- Holds one drone motor beyond the end of a tubular boom. Datum: motor axis where it meets the boom's axis; y runs inward along the boom.
- Boom: 25 ±0.1 mm tube, ending at y 22.5. On its end sits a plug with a 1.5 mm flange and, facing the motor, a key of 18.5 x 11.5 x 1 mm, its corners rounded to 5.25 mm. The mount must trap the plug and stop it turning.
- The plug has an M3 thread that faces down at y 27, behind a hole in the tube.
- Motor: four M3 on a 25 mm circle, at 45 degrees to the boom. Its shaft end, 7 mm across, stands 2 mm below its base. The body is 48 mm across from 7 mm above the base.
- Load: 28 N upward and 0.55 N m about the motor's axis. The motor must stay upright even if a clamp loosens.
- Fitted and removed on the quay with hand keys.
- 200 a year, for use in salt air.

Friction alone may not keep the motor upright, so the mount grips the boom twice. The inner ring, y 44 to 52, is slit and closed by an M3 pinch screw, with a saw cut behind it that frees one half to move. The outer ring, y 20 to 31, stays closed. A screw from below passes through it and the tube into the plug, which sets the angle and draws the ring tight.

A 1 mm lip at y 20 stops the plug, and its 19 x 12 mm window takes the key.

The seat is 3.5 mm thick and 29 mm wide, as wide as the rings. At its root the thrust gives 28 × 20 / (29 × 3.5²/6) = 9.5 MPa. A 9 mm hole clears the shaft.

It is milled from 6061-T6 in four set-ups, then anodised against the salt air. Between the rings only a spine remains above the boom, which saves mass.

The model, in CadQuery:

```python
"""Motor mount. Two rings round the boom (y), a spine between them, and the motor's seat beyond the boom's end."""

from math import sqrt
import cadquery as cq

M3, M3_CLEAR, M3_SPOTFACE = 3, 3.4, 6
CLAMP_BORE, LEAD_IN = 25.15, 0.4  # slides over drawn tube of 25 +/- 0.1
RING_D, RING_W, RING_FILLET = 29, 8, 5.5
LUG_W, LUG_TOP, LUG_CORNER = 12, 22, 2
PINCH_Z, PINCH_SEAT = 17.8, 4.5
SLIT_W, SLIT_SAW_D, SLIT_SAW_Z = 1.5, 40, 28
SLIT_STOP, RELIEF_SAW_Z = 2, 11  # the saw's centre short of a pinch ring's mouth, and its lowest in the cut behind that ring
SEAT_TOP, SEAT_T, SEAT_NOSE, SEAT_CORNER = 16, 3.5, 15, 6
OUTER_RING_Y, OUTER_RING_W, INNER_RING_Y = 20, 11, 44
MOUNT_END = INNER_RING_Y + RING_W
SPINE_Z, SPINE_FILLET = 7, 2
CLOCK_Y, CLOCK_HOLE_D, CLOCK_SEAT = 27, 3.1, 14.1  # a screw from below pins the outer ring to the boom and draws it tight
MOTOR_PCD, SEAT_RELIEF_D = 25, 9  # usual face of 40 mm outrunners
MOUNT_LIP, LIP_WINDOW = 1, (19, 12)  # stops the mount on the boom, and traps and keys the boom plug


def lugged_ring(d, length):
    """A clamp ring with its lug upward, from the mount's end inward."""
    root = sqrt(d * d - LUG_W * LUG_W) / 2
    return (
        cq.Workplane("XZ", origin=(0, MOUNT_END, 0))
        .circle(d / 2)
        .extrude(length)
        .moveTo(0, LUG_TOP / 2)
        .rect(LUG_W, LUG_TOP)
        .extrude(length)
        .edges("|Y and >Z")
        .fillet(LUG_CORNER)
        .edges("|Y")
        .filter(lambda e: abs(e.Center().z - root) < 0.05)
        .fillet(RING_FILLET)
    )


def pinch_holes(y):
    """Spot face, clearance hole and M3 thread across a lug; the head is on the +x side."""
    plane = cq.Workplane("YZ", origin=(0, y, PINCH_Z))
    thread = plane.circle(M3 / 2).extrude(-RING_D / 2)
    clearance = cq.Workplane("YZ", origin=(0, y, PINCH_Z)).circle(M3_CLEAR / 2).extrude(RING_D / 2)
    spotface = cq.Workplane("YZ", origin=(PINCH_SEAT, y, PINCH_Z)).circle(M3_SPOTFACE / 2).extrude(RING_D / 2)
    return thread.union(clearance).union(spotface)


def saw_slit(start, end):
    """The cut of a slitting saw that runs along y over a lug."""
    return (
        cq.Workplane("YZ", origin=(0, (start + end) / 2, SLIT_SAW_Z))
        .slot2D(end - start + SLIT_SAW_D, SLIT_SAW_D)
        .extrude(SLIT_W / 2, both=True)
    )


def saw_relief(y):
    """The cut behind a pinch ring that frees one half of it to close; y is the ring's back face."""
    return (
        cq.Workplane("XZ", origin=(-SLIT_SAW_D / 2, y, (RELIEF_SAW_Z + LUG_TOP) / 2))
        .slot2D(LUG_TOP - RELIEF_SAW_Z + SLIT_SAW_D, SLIT_SAW_D, 90)
        .extrude(SLIT_W)
    )


def mount_shoulders():
    """The mount's outer ring, with square shoulders that carry the seat."""
    return (
        cq.Workplane("XZ", origin=(0, OUTER_RING_Y, 0))
        .circle(RING_D / 2)
        .extrude(-OUTER_RING_W)
        .moveTo(0, SEAT_TOP / 2)
        .rect(RING_D, SEAT_TOP)
        .extrude(-OUTER_RING_W)
    )


def motor_seat():
    """The motor's seat, with its relief and screw holes."""
    return (
        cq.Workplane("XY", origin=(0, 0, SEAT_TOP))
        .moveTo(0, (OUTER_RING_Y - SEAT_NOSE) / 2)
        .rect(RING_D, SEAT_NOSE + OUTER_RING_Y)
        .extrude(-SEAT_T)
        .edges("|Z and <Y")
        .fillet(SEAT_CORNER)
        .faces(">Z")
        .workplane(origin=(0, 0, SEAT_TOP))
        .hole(SEAT_RELIEF_D)
        .polarArray(MOTOR_PCD / 2, 45, 360, 4)
        .hole(M3_CLEAR)
    )


window_start = OUTER_RING_Y + OUTER_RING_W
above_spine = cq.Workplane("XY", origin=(0, INNER_RING_Y - RING_D / 2, SEAT_TOP)).box(
    2 * RING_D, RING_D, RING_D, centered=(True, True, False)
)
# the window between the rings
window = (
    cq.Workplane("XY", origin=(0, (window_start + INNER_RING_Y) / 2, SPINE_Z - RING_D))
    .box(2 * RING_D, INNER_RING_Y - window_start, 2 * RING_D)
    .edges("|X")
    .fillet(SPINE_FILLET)
)
bore = cq.Workplane("XZ", origin=(0, OUTER_RING_Y + MOUNT_LIP, 0)).circle(CLAMP_BORE / 2).extrude(-MOUNT_END)
lip_window = (
    cq.Workplane("XZ", origin=(0, OUTER_RING_Y, 0))
    .rect(*LIP_WINDOW)
    .extrude(-MOUNT_LIP)
    .edges("|Y")
    .fillet(RING_FILLET)
)
clock_hole = cq.Workplane("XY", origin=(0, CLOCK_Y, 0)).circle(CLOCK_HOLE_D / 2).extrude(-RING_D)
clock_seat = cq.Workplane("XY", origin=(0, CLOCK_Y, -CLOCK_SEAT)).circle(M3_SPOTFACE / 2).extrude(-RING_D)

mount = (
    lugged_ring(RING_D, MOUNT_END - window_start)
    .cut(above_spine)
    .cut(window)
    .union(mount_shoulders())
    .union(motor_seat())
    .cut(bore)
    .cut(lip_window)
)
mount = (
    mount.faces(">Y")
    .edges("%CIRCLE")
    .filter(lambda e: abs(e.radius() - CLAMP_BORE / 2) < 0.01)
    .chamfer(LEAD_IN)
)
mount = (
    mount.cut(pinch_holes(MOUNT_END - RING_W / 2))
    .cut(saw_slit(MOUNT_END + SLIT_STOP, 2 * MOUNT_END))
    .cut(saw_relief(INNER_RING_Y))
    .cut(clock_hole)
    .cut(clock_seat)
)

result = mount
```
